Our roadside radio needs a mount beside the hub on top of the mast. With its antennas it weighs 2.9 kg.

Measure from the centre of the hub lid's top face, with x positive away from the radio. The lid is flat, 130 mm square. Two of its M6 screws, at x = -51 and 51 mm to each side, can hold the mount. A 57 mm post stands in the lid's middle.

The radio's back is upright at x = -95 mm, its centre 130.4 mm above the lid. It has four M6 threads, 90 mm apart across and 110 mm in height. Two sockets, 16 mm across, stand out of the back 72 mm to each side of the centre, and their plugs must stay free.

Someone may push the radio with 100 N. It lives outdoors and adds weight at the very top. 40 a year.

One folded angle links the flat lid to the upright radio. I choose 5 mm 5052 aluminium: it is light, it bends well and it stands weather under powder. It is laser cut with one bend of 7.5 mm inside radius.

The sockets leave 128 mm between them, so the bracket is 124 mm wide, 2 mm clear on each side. The upright leg is 199.4 mm high, which puts 14 mm of metal above the top screws. The foot is 55 mm long. It reaches in to x = -40 mm, 11 mm past the lid screws and 11.5 mm short of the post.

A push of 100 N at the radio's top edge, 226 mm above the lid, makes 22.6 N m, and its weight adds 2.1 N m at the lid screws. Across the two 6.6 mm holes the foot has a section modulus of 462 mm³, so the stress is 54 MPa. This alloy yields near 190 MPa.

CAD program (build123d, mm):

```python
"""Radio bracket. The origin is the middle of the hub's lid."""

from build123d import *

PLATE_T = 6
GASKET_GAP = 1.6
HUB_Z = 1636
HUB_H = 100
RIM_Z = HUB_Z + PLATE_T + HUB_H
LID_Z = RIM_Z + PLATE_T + GASKET_GAP
LID_SCREWS = 102
RADIO_AT, RADIO = (-125, 1886), (60, 232, 192)  # x and z of its middle
RADIO_HOLES = (90, 110)
RADIO_BRACKET_W, RADIO_BRACKET_T = 124, 5
UP = (Align.CENTER, Align.CENTER, Align.MIN)
SIDES = (-1, 1)


def grid(pitch, centre=(0, 0)):
    """The four corners of a hole pattern."""
    return [(centre[0] + i * pitch[0] / 2, centre[1] + j * pitch[1] / 2) for i in SIDES for j in SIDES]


def outline(*corners):
    """A polygon; a corner (x, y, r) is rounded."""
    with BuildSketch() as shape:
        Polygon(*[c[:2] for c in corners], align=None)
        for x, y, radius in (c for c in corners if len(c) == 3):
            fillet(shape.vertices().sort_by_distance((x, y, 0))[0], radius)
    return shape.sketch


def angle(foot, height, t, bend=1):
    """Section of a folded L with its outer corner at the origin; the inside radius is bend times t."""
    return outline((0, height), (0, 0, (bend + 1) * t), (foot, 0), (foot, t), (t, t, bend * t), (t, height))


LID_HOLES = grid((LID_SCREWS, LID_SCREWS))  # the first two hold the radio's bracket too
RADIO_BACK = RADIO_AT[0] + RADIO[0] / 2
RADIO_UP = RADIO_AT[1] - LID_Z - PLATE_T

foot, t = LID_HOLES[0][0] + 11 - RADIO_BACK, RADIO_BRACKET_T
with BuildPart() as bracket:
    with BuildSketch(Plane.XZ):
        with Locations((RADIO_BACK, 0)):
            add(angle(foot, RADIO_UP + RADIO_HOLES[1] / 2 + 14, t, bend=1.5))
    extrude(amount=RADIO_BRACKET_W / 2, both=True)
    fillet(bracket.edges().filter_by(Axis.X).group_by(Axis.Z)[-1], 8)
    with BuildSketch(Plane.YZ.offset(RADIO_BACK)):
        with Locations(*grid(RADIO_HOLES, (0, RADIO_UP))):
            Circle(3.3)
    extrude(amount=t, mode=Mode.SUBTRACT)
    with Locations(*LID_HOLES[:2]):
        Cylinder(3.3, t, align=UP, mode=Mode.SUBTRACT)

result = bracket.part
```
